Background: in a small quadcopter this plate closes the arm clamp from above and carries the electronics and tail. Datum: the frame's centre, x right, y to the nose.

- Bought M3 press nuts enter from above: flange 6.3 mm, knurled shank 4.25 mm across and 1.4 mm long. Eight take the arm screws at (±22.1, ±20.7) and (±7.2, ±10.7).
- Four more, on a 30.5 mm square about the centre, take stack screws from below with heads 6 mm across and 0.8 mm high. Arms must slide out under these heads.
- M3 posts at (±12, -30) and (±12, -71).
- Transmitter on a 20 mm square centred at (0, -50.3), with M2 countersunk screws from below.
- An antenna stem up to 6 mm across slopes down to the rear through the tail edge at x = 0, at 30° to the plate; its axis meets the top face at y = -74.3.
- Cable ties hold motor wires at the sides and the antenna lead at the tail.
- Thrust: 89 N up at each outer arm screw; 1,600 N mm across x = 0.
- 5,000 a year.

Twelve nuts decide the thickness. At the stack screws the sheet must hold a 0.9 mm seat for the head below and a 1.4 mm nut shank above, 2.3 mm in all, so I take 2.5 mm phenolic laminate and rout it. The heads then lie 0.1 mm below flush and an arm passes under them. The seats are 6.5 mm wide for a 6 mm head.

Nut holes are 4.2 mm, so that the 4.25 mm knurl bites, with a 0.3 mm lead-in on top.

Across x = 0 there are 42 mm of unbroken width: 6 x 1,600 / (42 x 2.5²) = 37 MPa, against roughly 100 MPa for the sheet. The windows therefore start behind the clamp, in the tail.

The transmitter's holes are countersunk from below. 1.6 mm slots take the ties at the tail and on the ears.

The 6 mm antenna stem sets the depth of the notch in the tail edge. At 30° the stem takes up 6 / sin 30° = 12 mm of the top face, so it reaches forward to y = -68.3, and a notch that ended at y = -71.3 would be 3 mm short. The notch's inner end, 4 mm wide, therefore lies at y = -67.9, 0.4 mm ahead of the stem, and the sides clear the stem by 0.2 mm. The window ahead of it ends in a straight edge at y = -63.7, which leaves 4.2 mm of sheet between them; 1.7 mm is left between the notch and the tie slot on each side.

The model, in FreeCAD:

```python
"""Middle plate."""

import math

import FreeCAD as App
import Part
from FreeCAD import Vector

MIDDLE_T = 2.5
EDGE_BREAK = 0.2
MOUTH = 0.3  # lead-in of the nut holes, on top, where the nuts enter
WHEELBASE = 225
MOTOR_ANGLE = 36.3
ARM_ANGLE = 33.8
MOTOR_X = WHEELBASE / 2 * math.cos(math.radians(MOTOR_ANGLE))
MOTOR_Y = WHEELBASE / 2 * math.sin(math.radians(MOTOR_ANGLE))
ARM_AXES = App.Placement(Vector(MOTOR_X, MOTOR_Y, 0), App.Rotation(Vector(0, 0, 1), ARM_ANGLE))
ARM_BOLTS = [(-82.5, 0), (-100.5, 0)]
M3_CLOSE = 3.2
ROOT_ALONG = 16.7
STANDOFF_X = 12
STANDOFF_END_Y = 71
STANDOFF_MID_Y = 30
BODY_HALF_W = 15.5
NUT_HOLE = 4.2
STACK = 30.5
STACK_HEAD_H = 0.8
STACK_SEAT_D = 6.5  # also takes the anvil while the nut is pressed in
STACK_SEAT_DEPTH = STACK_HEAD_H + 0.1
VTX = 20
VTX_Y = -50.3
VTX_HOLE = 2.2
VTX_SINK_D = 4.6
TIE_W = 1.6
EAR_TIE = (21, 9, 4.2, 63)
TAIL_TIE = (6.3, -70.7, 3.6, 0)
# The first two corners are the tail notch, deep enough for a 6 mm antenna stem at 30° to the plate
MIDDLE_OUTLINE = [(2, -67.9, 1.8), (3.8, -75.3, 1.2), (BODY_HALF_W, -75.3, 3.5), (BODY_HALF_W, -38, 22), (28.7, -21.3, 3),
                  (21, 3.5, 22), (29.8, 24, 6.5), (19, 29.4, 7), (0, ROOT_ALONG, 1.5)]
MIDDLE_CENTRE_WINDOWS = [[(0, -34.3, 8), (4.6, -33, 1.2), (5.3, -29.5, 1.2), (0, -24.8, 1.5)],
                         [(5.8, -63.7, 1.3), (0, -50.5, 1.2)]]
MIDDLE_SIDE_WINDOWS = [[(4, -40.8, 1.3), (4, -49.5, 2), (9.4, -55.5, 1.2), (9.4, -46, 2)]]


def flipped(corners):
    return [(-x, y, r) for x, y, r in corners]


def whole(half):
    """The corners of an outline that is symmetric about the y axis."""
    return half + flipped([c for c in reversed(half) if c[0]])


def windows(centre, side):
    return [whole(w) for w in centre] + side + [flipped(w) for w in side]


def blends(corners):
    """Round an outline, each corner's arc: its start, middle and end."""
    points, arcs = [Vector(x, y, 0) for x, y, _ in corners], []
    for k, corner in enumerate(points):
        come = (corner - points[k - 1]).normalize()
        go = (points[(k + 1) % len(points)] - corner).normalize()
        half_turn = come.getAngle(go) / 2
        radius = corners[k][2]
        leg = radius * math.tan(half_turn)
        inward = (go - come).normalize()
        middle = corner + inward * (radius / math.cos(half_turn) - radius)
        arcs.append((corner - come * leg, middle, corner + go * leg))
    return arcs


def rounded(corners):
    """A face of the outline through the corners, each with its radius."""
    arcs = blends(corners)
    edges = []
    for before, (start, middle, end) in zip(arcs[-1:] + arcs, arcs):
        edges.append(Part.LineSegment(before[2], start).toShape())
        edges.append(Part.Arc(start, middle, end).toShape())
    return Part.Face(Part.Wire(edges))


def slot(length, width):
    """A face of a slot along x, centred on the origin."""
    r = width / 2
    x = length / 2 - r
    return Part.Face(Part.Wire([
        Part.LineSegment(Vector(-x, -r, 0), Vector(x, -r, 0)).toShape(),
        Part.Arc(Vector(x, -r, 0), Vector(x + r, 0, 0), Vector(x, r, 0)).toShape(),
        Part.LineSegment(Vector(x, r, 0), Vector(-x, r, 0)).toShape(),
        Part.Arc(Vector(-x, r, 0), Vector(-x - r, 0, 0), Vector(-x, -r, 0)).toShape(),
    ]))


def pair(x, y):
    return [(x, y), (-x, y)]


def four(x, y):
    return pair(x, y) + pair(x, -y)


CLAMP_HOLES = [p for x, y in ARM_BOLTS for p in four(*tuple(ARM_AXES.multVec(Vector(x, y, 0)))[:2])]
TAIL_POSTS = pair(STANDOFF_X, -STANDOFF_END_Y) + pair(STANDOFF_X, -STANDOFF_MID_Y)
STACK_HOLES = four(STACK / 2, STACK / 2)
NUT_HOLES = CLAMP_HOLES + STACK_HOLES
VTX_HOLES = [(x, VTX_Y + y) for x, y in four(VTX / 2, VTX / 2)]
TIE_SLOTS = [(side * x, y, length, side * angle) for x, y, length, angle in (EAR_TIE, TAIL_TIE) for side in (1, -1)]


def sheet_edges(part):
    """The edges of both faces: left sharp, they cut wires, strap and fingers."""
    return [e for e in part.Edges if e.BoundBox.ZLength < EDGE_BREAK]


UP = Vector(0, 0, MIDDLE_T)

plate = rounded(whole(MIDDLE_OUTLINE)).extrude(UP)
plate = plate.cut([rounded(w).extrude(UP) for w in windows(MIDDLE_CENTRE_WINDOWS, MIDDLE_SIDE_WINDOWS)])
plate = plate.makeChamfer(EDGE_BREAK, sheet_edges(plate))

cuts = []
for x, y, length, angle in TIE_SLOTS:
    tie = slot(length, TIE_W).extrude(UP)
    tie.Placement = App.Placement(Vector(x, y, 0), App.Rotation(Vector(0, 0, 1), angle))
    cuts.append(tie)
for x, y in NUT_HOLES:
    cuts.append(Part.makeCylinder(NUT_HOLE / 2, MIDDLE_T, Vector(x, y, 0)))
    cuts.append(Part.makeCone(NUT_HOLE / 2, NUT_HOLE / 2 + MOUTH, MOUTH, Vector(x, y, MIDDLE_T - MOUTH)))
for x, y in TAIL_POSTS:
    cuts.append(Part.makeCylinder(M3_CLOSE / 2, MIDDLE_T, Vector(x, y, 0)))
# the stack screws lie flush in the underside, so that an arm comes out under them
for x, y in STACK_HOLES:
    cuts.append(Part.makeCylinder(STACK_SEAT_D / 2, STACK_SEAT_DEPTH, Vector(x, y, 0)))
for x, y in VTX_HOLES:
    cuts.append(Part.makeCylinder(VTX_HOLE / 2, MIDDLE_T, Vector(x, y, 0)))
    cuts.append(Part.makeCone(VTX_SINK_D / 2, VTX_HOLE / 2, (VTX_SINK_D - VTX_HOLE) / 2, Vector(x, y, 0)))

result = plate.cut(cuts)
Part.show(result)
```
